This shaft is the output of a conveyor gearbox. It slides onto the roller's shaft and carries the whole drive. All depths are from the gearbox's front plane, 2 mm ahead of its housing's face.

- Machine shaft: 35 k6, with a 10 x 8 key to DIN 6885. It enters from the front and ends short of the circlip; the bore and its keyway run right through. A washer against a DIN 472 35 x 1.5 circlip near the rear end draws the drive on.
- Gear wheel: 58 mm bore, at 37 to 69, with a keyway 16 wide and 4.3 deep for a 16 x 10 x 28 key. It arrives from the front.
- Two 6011 bearings (55 x 90 x 18) at 17.5 and 102. A loose ring fills the gap between the front one and the wheel.
- Two 55 mm lip seals, at 6 to 14 and 124.5 to 132.5.
- 400 N m both ways, 150 rpm.
- Room: -5 to 145 mm.
- 5,000 a year.

Torsion is mild: 400 N m on a 55 mm tube with a 35 mm bore gives 15 MPa, before the notch effect of the keyways. Plain C45 carries that, turned from tube and ground on its seats, seal tracks and bore. Left soft, at about 200 HB, the seal tracks would wear under the lips, so they are induction-hardened to at least 45 HRC, which C45 reaches with ease, before they are ground. The hard case is 1 to 2 mm deep, and leaves at least 4 mm of tough steel between it and the machine's keyway.

The wheel's seat is 58.06 mm, a shrink fit that carries the torque with the key as a second lock. A 64 mm collar from 69 to 102 stops the wheel on one side and the rear bearing on the other. The journals are 55.01 mm. The seal tracks outside them are 54.95 mm, so the bearings pass without scoring them.

The two keyways lie opposite each other. On the same side, the wheel's, 23 mm from the axis at its floor, and the machine's at 20.8 mm would leave 2.2 mm of steel.

The shrink fit draws the bore in, so it is relieved to 35.5 mm from 22 to 80. A 37 mm groove at 122 takes the circlip. The shaft is 135 mm long and ends just beyond both seals.

The part in build123d (millimetres):

```python
"""Hollow shaft."""

import math
from collections import namedtuple
from build123d import *

MID_X = -76
Gear = namedtuple("Gear", "module teeth helix shift start end ridge fall", defaults=(0, 0))
HELIX_2 = math.degrees(math.acos(1.75 * (14 + 71) / 2 / -MID_X))
WHEEL_2 = Gear(1.75, 71, -HELIX_2, -0.3, 37, 69)      # on the output
Ring = namedtuple("Ring", "bore outer width")
OUT_BEARING = Ring(55, 90, 18)                                       # 6011
OUT_SEAL = Ring(55, 90, 8)
OUT_CLIP = Ring(90, 93.5, 3)
SHIM = 0.5                      # DIN 988, picked on assembly to set the shaft's end play
OUT_BEARING_Z = (17.5, 102)
OUT_CLIP_Z = (OUT_BEARING_Z[0] - OUT_CLIP.width, OUT_BEARING_Z[1] + OUT_BEARING.width + SHIM)
K5 = 0.01                       # oversize of bearing journals
SHRUNK = 0.06                   # oversize of the wheel's seat; the wheel goes on warm
TRACK = 0.05                    # seal tracks lie this far under size, so that the bearings pass without scoring them; induction-hardened to at least 45 HRC, then ground
LEAD_IN = 0.5
Key = namedtuple("Key", "width height length shaft_depth hub_depth middle")
OUT_KEY = Key(16, 10, 28, 6, 4.3, 53)       # DIN 6885 A
KEYWAY_R = 0.5                              # in the corners of keyways
SHAFT_LENGTH, SHAFT_BORE = 135, 35          # H7, for a 35 k6 machine shaft
BORE_KEYWAY = (10, 3.3)                     # DIN 6885 for a 10 x 8 key
BORE_RELIEF = (35.5, 22, 80)                # diameter, from, to: where the wheel's fit draws the bore in
BORE_GROOVE = (37, 122, 123.6)              # DIN 472 35 x 1.5, for the washer that draws the drive onto the machine's shaft
OUT_SEAT_D, OUT_COLLAR_D = 58, 64


def half_section(points):
    """The (radius, z) outline of a round piece."""
    with BuildSketch(Plane.XZ) as section:
        with BuildLine():
            Polyline(*points, close=True)
        make_face()
    return section.sketch


def stepped(start, steps, lead=LEAD_IN):
    """The (radius, z) skin of a shaft from its (diameter, end) steps, with a lead-in on each outside corner."""
    points, z = [], start
    sizes = [0, *(d for d, _ in steps), 0]
    for before, (d, end), after in zip(sizes, steps, sizes[2:]):
        first, last = min(lead, (d - before) / 4), min(lead, (d - after) / 4)
        points += [(d / 2 - first, z), (d / 2, z + first)] if first > 0 else [(d / 2, z)]
        points += [(d / 2, end - last), (d / 2 - last, end)] if last > 0 else [(d / 2, end)]
        z = end
    return points


def bored(d, start, end, lead=LEAD_IN):
    """The (radius, z) skin of a through bore, from its end back to its start."""
    return [(d / 2 + lead, end), (d / 2, end - lead), (d / 2, start + lead), (d / 2 + lead, start)]


def keyseat(key, shaft_d):
    """The outline of a parallel key, on the floor of its seat on the +x side."""
    with BuildSketch(Plane.YZ.offset(shaft_d / 2 - key.shaft_depth)) as outline:
        with Locations((0, key.middle)):
            SlotOverall(key.length, key.width, rotation=90)
    return outline.sketch


def keyway(width, reach, z):
    """A broached keyway on the +x side of a bore."""
    with BuildSketch(Plane.XY.offset(z)) as outline:
        RectangleRounded(reach, width, KEYWAY_R, align=(Align.MIN, Align.CENTER))
    return outline.sketch


HOLLOW_STEPS = [(OUT_SEAL.bore - TRACK, OUT_CLIP_Z[0]), (OUT_BEARING.bore + K5, WHEEL_2.start + 0.5), (OUT_SEAT_D + SHRUNK, WHEEL_2.end),
                (OUT_COLLAR_D, OUT_BEARING_Z[1]), (OUT_BEARING.bore + K5, OUT_CLIP_Z[1] + OUT_CLIP.width), (OUT_SEAL.bore - TRACK, SHAFT_LENGTH)]

with BuildPart() as shaft:
    revolve(half_section(stepped(0, HOLLOW_STEPS, 1) + bored(SHAFT_BORE, 0, SHAFT_LENGTH, 1)), Axis.Z)
    for d, start, end in (BORE_RELIEF, BORE_GROOVE):
        with Locations((0, 0, (start + end) / 2)):
            Cylinder(d / 2, end - start, mode=Mode.SUBTRACT)
    extrude(keyway(BORE_KEYWAY[0], SHAFT_BORE / 2 + BORE_KEYWAY[1], 0), SHAFT_LENGTH, mode=Mode.SUBTRACT)
    # the wheel's key lies opposite the machine's
    extrude(keyseat(OUT_KEY, OUT_SEAT_D).rotate(Axis.Z, 180), 10, dir=(-1, 0, 0), mode=Mode.SUBTRACT)

result = shaft.part
```
